An operator holding an open blood tube to a probe starts the test by pressing this part with the back of a gloved hand. It fills a window 89 mm wide and 83 mm high in a 3 mm upright wall; measure from the window's middle, in the wall's front face. Two 3 mm pivot pins lie 14 mm behind and 32 mm above, in bracket legs whose inner faces are 64 mm apart. A coil spring, 9.4 mm inside and 11.2 mm outside, pushes forward with 5.6 N at the middle. A microswitch button waits 10 mm behind, 37 mm to the left and 7 mm up; stops allow 2.4° of travel. The probe hangs 27 mm in front; the arm that lowers its rinse block comes down before the plate, 12 mm in front of the wall. Blood drips and disinfectant are usual. 1,000 a year.

The whole window should act as a button, so the plate is 86 x 80 mm and leaves 1.5 mm all round. ABS V0 takes the disinfectant, and moulding forms face, ears and spring seat in one piece with a 2.5 mm wall.

The face stands 8 mm proud, still 18 mm short of the probe and 4 mm short of the rinse block's arm, and is hollowed 4 mm deep so that a finger finds the middle. Two ears reach back to the pivots with 0.7 mm of play to the legs. Their 3.6 mm holes are drilled in line afterwards, which saves side cores. The ears are 1.7 mm thick where they leave the 2.5 mm wall, about two thirds of it; at 3 mm they would be thicker than the wall, and would draw sink marks into the face.

Pressed at the middle, the plate begins to move at 5.6 N; at the lower edge, 72 mm below the pivot, at 5.6 x 32 / 72 = 2.5 N. The whole window does not act, though: 16 mm above the middle it takes 5.6 x 32 / 16 = 11 N, and a push on the top 8 mm, above the pivot, starts nothing. For the top to act too, the ears' holes must be milled into slots, 2 mm longer toward the face. A push up there then swings the plate about the lip, which reaches 45 mm below the middle, and the top edge moves at 5.6 x 45 / 85 = 3.0 N. The stops must move up level with the switch button, 1 mm behind the plate, so that no push drives the button further than now. The model still has round holes and lacks the moved stops. Until both are done, the operator has to press at the middle or lower. A rib meets the switch 25 mm below the pivot, where 2.4° gives 1 mm of travel. A 9 mm peg centres the spring. A lip at the foot catches behind the wall and sets the rest position.

CAD program (CadQuery, mm):

```python
"""Start plate."""

import math
import cadquery as cq

SIDES = (-1, 1)
WALL = 3
DRAFT = 1
SLOPE = math.tan(math.radians(DRAFT))
START_W = 86
START_H = 80
THIN_WALL = 2.5  # of the plate
THIN_EDGE_R = 1.5 * THIN_WALL


def fin(x, root, corners, thick=WALL, radius=0):
    """A rib across x with corners (y, z); it is so thick at y = root, and drafted from there."""
    end = max(c[0] for c in corners)
    near = thick / 2
    far = near - 0.6 * SLOPE * (end - root)
    rib = cq.Workplane("YZ", origin=(x, 0, 0)).polyline(corners).close().extrude(thick, both=True)
    if radius:
        rib = rib.edges("|X").edges(">Y").fillet(radius)
    drafted = (
        cq.Workplane("XY")
        .polyline([(x - near, root), (x + near, root), (x + far, end), (x - far, end)])
        .close()
        .extrude(START_H, both=True)
    )
    return rib.intersect(drafted)


START_PIVOT = (14, 32)
START_EARS = 30
EAR_T = 1.7  # at the face, two thirds of its wall, against sink marks
START_RIB = (-37.2, 10, 7)
START_SEAT = -1


def start_plate_form(wall=0):
    """Its origin is the middle of the window, in the wall's front face; X runs to the right, Y to the rear and Z up."""
    outline = cq.Sketch().rect(START_W - 2 * wall, START_H - 2 * wall).vertices().fillet(4.5 - wall)
    hollow = cq.Workplane("XY", origin=(0, -64, -START_H)).circle(60 + wall).extrude(2 * START_H)
    form = (
        cq.Workplane("XZ", origin=(0, WALL + 1 + wall, 0))
        .placeSketch(outline)
        .extrude(12, taper=2)
        .cut(hollow)  # hollow for the finger
    )
    form = form.edges("|Z").filter(lambda e: abs(e.Center().x) < START_W / 3).fillet(10 - wall)

    def on_front_rim(e):
        box = e.BoundingBox()
        across_hollow = box.xlen < 0.01 and abs(e.Center().x) < START_W / 3
        return box.ymax < 0 and not across_hollow

    return form.edges().filter(on_front_rim).fillet(THIN_EDGE_R - wall)


def make_start_plate():
    y, z = START_PIVOT
    plate = start_plate_form().cut(start_plate_form(THIN_WALL))

    x = START_EARS + (WALL - EAR_T) / 2  # puts the outer faces 31.5 from the middle, for the play to the legs
    for s in SIDES:
        ear = [(-6.5, z - 8), (y + 5, z - 5), (y + 5, z + 5), (-6.5, z + 5.5)]
        plate = plate.union(fin(s * x, -6.5, ear, EAR_T, radius=4))

    # rib that works the switch
    x, y_end, z_mid = START_RIB
    rib = [(-6.5, z_mid - 7), (y_end, z_mid - 6), (y_end, z_mid + 6), (-6.5, z_mid + 7)]
    plate = plate.union(fin(x, -6.5, rib, 0.6 * WALL))

    # lip that stops behind the wall
    lip = cq.Workplane("XY", origin=(-10, WALL, -START_H / 2 - 5)).box(20, 2, 6.5, centered=False)
    plate = plate.union(lip)

    # seat and pilot of the return spring
    seat = (
        cq.Workplane("XY")
        .polyline([
            (0, START_SEAT - 1.5),
            (12 / 2, START_SEAT - 1.5),
            (12 / 2, START_SEAT),
            (9 / 2, START_SEAT),
            (8.7 / 2, START_SEAT + 4),
            (0, START_SEAT + 4),
        ])
        .close()
        .revolve(360, (0, 0), (0, 1))
    )
    bore = (
        cq.Workplane("XY")
        .polyline([
            (0, START_SEAT - 0.5),
            (5.2 / 2, START_SEAT - 0.5),
            (5.5 / 2, START_SEAT + 4),
            (0, START_SEAT + 4),
        ])
        .close()
        .revolve(360, (0, 0), (0, 1))
    )
    plate = plate.union(seat).cut(bore)

    pivot = cq.Workplane("YZ", origin=(-START_W / 2, y, z)).circle(3.6 / 2).extrude(START_W)
    return plate.cut(pivot)


result = make_start_plate()
```
